- First gear of a pool robot's track drive, on the motor's shaft.
- Heights count outward from the hull's outer wall face.
- Shaft: 8 mm, flat to 7 mm over its last 12 mm, ending at −6 mm, with an M4 thread in its end. The motor's cap reaches to −24.5 mm.
- The shaft's axis is centred in a 14.8 mm hole in the hull's wall.
- Mating gear: 20 teeth, module 2, 38 mm away, teeth at 2 to 10 mm.
- A wheel of 57.5 mm radius turns 74 mm away, from 11 mm outward.
- Torque 0.6 N m, 1.2 N m at peak, both directions, 106 rpm.
- Wet, sandy, no grease. We need 60,000 a year.

The shaft stops 6 mm short of the wall's face, while the mating gear lies outside it. So the pinion has a long hub, 13 mm across, that reaches back through the wall's hole with 0.7 mm to spare.

With 38 mm between the axes and 20 teeth opposite, it gets 18 teeth of module 2. They end at 9.5 mm, because their tips overlap the wheel that starts at 11 mm.

The hub's D-shaped bore takes 11 mm of the flat. It has no draft and keeps 0.02 mm of play over all 11 mm, which a polished core pin and a sleeve ejector allow in acetal. So it bears evenly, and the flat's edge presses at peak with 3 × 1,200 / (11 × 2.65²) = 47 MPa. With 0.6° of draft, the play would widen from 0.02 mm at the bore's floor to 0.135 mm at its mouth, and at 47 MPa the acetal gives only about 0.05 mm. The load would crowd toward the floor and reach about 2 × 47 = 94 MPa there, over acetal's limit of about 65 MPa. The 47 MPa are close enough to that limit to need a stall test. An M4 screw clamps a 2.5 mm floor against the shaft's end, with its head sunk in the hub. The pinion is injection moulded, with a 2.2 mm rim on a 2.5 mm web.

The model, in CadQuery:

```python
"""Motor pinion."""

import math
import cadquery as cq

WALL = 2.5
DRAFT = 0.6
LEAN = math.tan(math.radians(DRAFT))
SIDE_X = 150  # outer face of the chassis, the datum of wheels and gears
MODULE, BACKLASH, FACE = 2, 0.35, 8
PINION_TEETH = 18
LAY_AT = 2
BOX_X = 103
BOX_WALL = 3
COLLAR_H = 12
SPIGOT_L = 9
SHAFT_R = 4
SHAFT_L = 35
FLAT_AT = 3
HUB_L = 11
DRIVE_CAP_X = BOX_X + BOX_WALL + COLLAR_H


def turned(*points):
    """A profile of (radius, z), revolved about z."""
    return cq.Workplane("XZ").polyline(points).close().revolve(360, (0, 0, 0), (0, 1, 0))


def rod(r, z0, z1):
    return cq.Workplane("XY", origin=(0, 0, z0)).circle(r).extrude(z1 - z0)


def peg(r, tip, root):
    """A round boss of radius r at its tip, with draft toward its root."""
    return turned((0, tip), (r, tip), (r + abs(root - tip) * LEAN, root), (0, root))


def polar(r, angle):
    return (r * math.cos(angle), r * math.sin(angle))


def teeth(count, z):
    """An involute gear with a tooth on +x."""
    pitch, pressure = MODULE * count / 2, math.radians(20)
    base = pitch * math.cos(pressure)
    root, tip = root_r(count), pitch + MODULE
    thick = math.pi * MODULE / 2 - BACKLASH / 2
    involute = lambda a: math.tan(a) - a
    half = lambda r: thick / (2 * pitch) + involute(pressure) - involute(math.acos(min(base / r, 1)))
    at = lambda r, way, k: polar(r, 2 * math.pi * k / count + way * half(r))
    low = max(root, base)
    mid = 0.55 * low + 0.45 * tip
    gear = cq.Workplane("XY", origin=(0, 0, z)).moveTo(*at(root, 1, -1))
    for k in range(count):
        gear = gear.lineTo(*at(root, -1, k))
        if low > root:
            gear = gear.lineTo(*at(low, -1, k))
        gear = (
            gear.threePointArc(at(mid, -1, k), at(tip, -1, k))
            .lineTo(*at(tip, 1, k))
            .threePointArc(at(mid, 1, k), at(low, 1, k))
        )
        if low > root:
            gear = gear.lineTo(*at(root, 1, k))
    return gear.close().extrude(FACE)


def d_bore(floor, play=0.02):
    """Takes the motors' 8 mm shaft end with its flat from below, up to floor. It has no draft, so that it bears evenly on the flat."""
    r, flat = SHAFT_R + play, FLAT_AT + play
    y = math.sqrt(r**2 - flat**2)
    return (
        cq.Workplane("XY", origin=(0, 0, floor - HUB_L))
        .moveTo(flat, y)
        .threePointArc((-r, 0), (flat, -y))
        .close()
        .extrude(HUB_L)
    )


def root_r(count):
    return MODULE * (count / 2 - 1.25)


SHAFT_END = DRIVE_CAP_X - SPIGOT_L + SHAFT_L - SIDE_X

top = LAY_AT + FACE - 0.5
result = (
    teeth(PINION_TEETH, top - FACE)
    .cut(peg(root_r(PINION_TEETH) - 2.2, top - FACE + WALL, top))
    .union(peg(6.5, SHAFT_END - HUB_L, top - FACE))
    .cut(peg(4.4, SHAFT_END + WALL, top))
    .cut(d_bore(SHAFT_END))
    .cut(rod(2.15, SHAFT_END, top))
)
```
